Two coarse focus knobs, one on each side of a microscope's arm, turn this part, which lifts the stage by a rack. Positions lie along its axis from the arm's mid-plane.

- Rack: module 0.5, 20 degrees, 8 mm wide and centred, pitch line 4.5 mm from the axis.
- Bearing: a fixed brass sleeve with a 10.5 mm bore, from -30.2 to +27.2, windowed at the rack. The part must go in from one end.
- Knob hubs: 3.25 mm thick, inner faces at -30.25 and +27.25, bore 8.05 mm with a flat 3.33 mm from the axis. Outside each comes an M8 x 0.75 nut, 4 mm thick.
- A fine-focus shaft, up to 3.45 mm thick, turns freely through the middle.
- Load: 1 N m on either knob with the stage against its stop.
- Greased, indoors, 5 to 40 °C.
- 4,000 a year are needed.

The pitch radius of 4.5 mm calls for 18 teeth of module 0.5. Their tips are 10 mm across, so the shaft slides through the 10.5 mm sleeve with its teeth already cut.

Shaft and teeth are one piece of free-cutting steel, turned, hobbed and blackened. The stop load is 1000 / 4.5 = 222 N. On the 8 mm face that gives 222 / (8 x 0.5 x 0.31) = 180 MPa at the tooth root, too much for a plastic pinion.

Beside the teeth the shaft drops to 7.4 mm, below their 7.75 mm root circle, so the hob runs out freely. Beyond ±14 mm it grows to 10.47 mm journals with 0.03 mm of play. Their shoulders stand 57.5 mm apart, which leaves 0.1 mm of end play over the sleeve.

The 8 mm ends have a flat for the hubs and a thread for the nuts. A 4.7 mm bore clears the fine shaft. Even counted as a 6.6 x 4.7 mm tube, the flatted end sees only 24 MPa in torsion.

The part in CadQuery (millimetres):

```python
"""Focus pinion."""

from math import acos, cos, degrees, pi, radians, sin, tan
import cadquery as cq

SIDES = (-1, 1)


def polar(r, angle):
    return (r * cos(radians(angle)), r * sin(radians(angle)))


def tube(d, z0, z1):
    return [(d, z0), (d, z1)]


def gear(module, teeth, z0, z1, shift=0, backlash=0.04):
    """An involute spur gear of 20 degrees, with a tooth on +x."""
    pitch, pressure = module * teeth / 2, radians(20)
    base, root, tip = pitch * cos(pressure), pitch - module * (1.25 - shift), pitch + module * (1 + shift)

    def involute(r):
        a = acos(min(base / r, 1))
        return tan(a) - a

    def half(r):
        return degrees((module * (pi / 2 + 2 * shift * tan(pressure)) - backlash) / (2 * pitch) + involute(pitch) - involute(r))

    flank = [root, (root + tip) / 2, tip]
    profile = cq.Workplane("XY", origin=(0, 0, z0)).moveTo(*polar(root, -half(root)))
    for k in range(teeth):
        at = 360 * k / teeth
        rise, fall = ([polar(r, at + side * half(r)) for r in flank] for side in SIDES)
        profile = profile.threePointArc(rise[1], rise[2]).lineTo(*fall[2]).threePointArc(fall[1], fall[0])
        if k < teeth - 1:
            profile = profile.lineTo(*polar(root, at + 360 / teeth - half(root)))
    return profile.close().extrude(z1 - z0)


BLOCK_W = 22
RACK_M = 0.5
FOCUS_TEETH = 18
FINE_PLAY = 0.03
NEAR_KNOB, FAR_KNOB = BLOCK_W + 0.5, -BLOCK_W - 3.5
HUB_Z = 4.75
HUB_FLAT = 3.3
NUT_TOP = 12
PINION_ENDS, PINION_SEATS = ((FAR_KNOB - z, NEAR_KNOB + z) for z in (NUT_TOP, HUB_Z))
SLEEVE_BORE = 10.5
PINION_FACE, PINION_NECK = (-4, 4), (7.4, 14)
# (diameter, z); the neck runs on under the roots of the teeth
FOCUS_PINION = [
    (7.2, PINION_ENDS[0]),
    *tube(8, PINION_ENDS[0] + 0.4, PINION_SEATS[0]),
    *tube(SLEEVE_BORE - FINE_PLAY, PINION_SEATS[0], -PINION_NECK[1]),
    *tube(PINION_NECK[0], -PINION_NECK[1], PINION_NECK[1]),
    *tube(SLEEVE_BORE - FINE_PLAY, PINION_NECK[1], PINION_SEATS[1]),
    *tube(8, PINION_SEATS[1], PINION_ENDS[1] - 0.4),
    (7.2, PINION_ENDS[1]),
]
FOCUS_PINION_BORE = 4.7

pinion = (
    cq.Workplane("XZ")
    .polyline([(0, PINION_ENDS[0]), *[(d / 2, z) for d, z in FOCUS_PINION], (0, PINION_ENDS[1])])
    .close()
    .revolve(360, (0, 0), (0, 1))
    .union(gear(RACK_M, FOCUS_TEETH, *PINION_FACE))
)

bore = (
    cq.Workplane("XY", origin=(0, 0, PINION_ENDS[0]))
    .circle(FOCUS_PINION_BORE / 2)
    .extrude(PINION_ENDS[1] - PINION_ENDS[0])
)
pinion = pinion.cut(bore)

# hub flats
for seat, end in zip(PINION_SEATS, PINION_ENDS):
    flat = cq.Workplane("XY", origin=(HUB_FLAT, 0, min(seat, end))).box(
        5 - HUB_FLAT, 10, abs(end - seat), centered=(False, True, False)
    )
    pinion = pinion.cut(flat)

result = pinion
```
